Two of these rest on the wearer's nose, so we need 400,000 a year. Each is pushed by hand onto the end of a 1 mm wire, which enters 5 mm deep along the pad's length; measure from the mouth. The wire ends in a bead 1.4 mm across and 0.5 mm high. The pad should stay on in use, yet come off for replacement, with no glue.

The glasses fold, and the other eye's pad then lies close behind. The pad may therefore reach no more than 1.6 mm to the rear of the wire's axis. It presses on the skin with up to 0.5 N, and meets sweat and skin oil all day.

Soft, harmless to skin and able to stretch over a bead: that means silicone, injection moulded with a core pin for the socket.

The pad is 8 mm long with round ends. It is 3.1 mm wide, which keeps it 1.55 mm from the wire's axis, inside the 1.6 allowed. As moulded, its 2.2 mm thickness leaves 0.7 mm of silicone beside the socket and 0.5 mm beside the bead's pocket. The edges are rounded to 0.9 mm, so that none digs into the skin.

The socket is 0.8 mm across for the 1 mm wire, and opens to 1.2 mm at the bottom for the 1.4 mm bead. It is 0.2 mm tight all over; the wider pocket closes behind the bead and holds the pad, and a firm pull stretches it free. Beyond the socket, 3 mm of solid silicone covers the wire's end.

The part in OpenSCAD (millimetres):

```openscad
// Nose pad. Along z from its mouth.

$fn = 96;

ARM_D = 1;
PAD_L = 8;
PAD_W = 3.1;
PAD_T = 2.2;
PAD_ROUND = 0.9;
PAD_DEEP = 5;
GRIP = 0.2;  // the silicone pad is this much tight on its wire
ARM_BEAD = [1.4, 0.5];

// A wire's upset end, below the origin.
module bead(size) {
    translate([0, 0, -size[1]])
        cylinder(d = size[0], h = size[1]);
}

// The hole in the pad, tight all over on the wire and its bead.
module socket(wire_d, size, depth) {
    translate([0, 0, -depth])
        cylinder(d = wire_d - GRIP, h = 2 * depth);
    translate([0, 0, depth])
        bead([size[0] - GRIP, size[1]]);
}

// A disc across x with its rims rounded.
module round_disc(d, t, r) {
    rotate([0, 90, 0])
        rotate_extrude()
            intersection() {
                offset(r = r)
                    square([d - 2 * r, t - 2 * r], center = true);
                translate([0, -t / 2])
                    square([d / 2, t]);
            }
}

module pad() {
    difference() {
        hull()
            for (z = [PAD_W / 2, PAD_L - PAD_W / 2])
                translate([0, 0, z])
                    round_disc(PAD_W, PAD_T, PAD_ROUND);
        socket(ARM_D, ARM_BEAD, PAD_DEEP);
    }
}

pad();
```
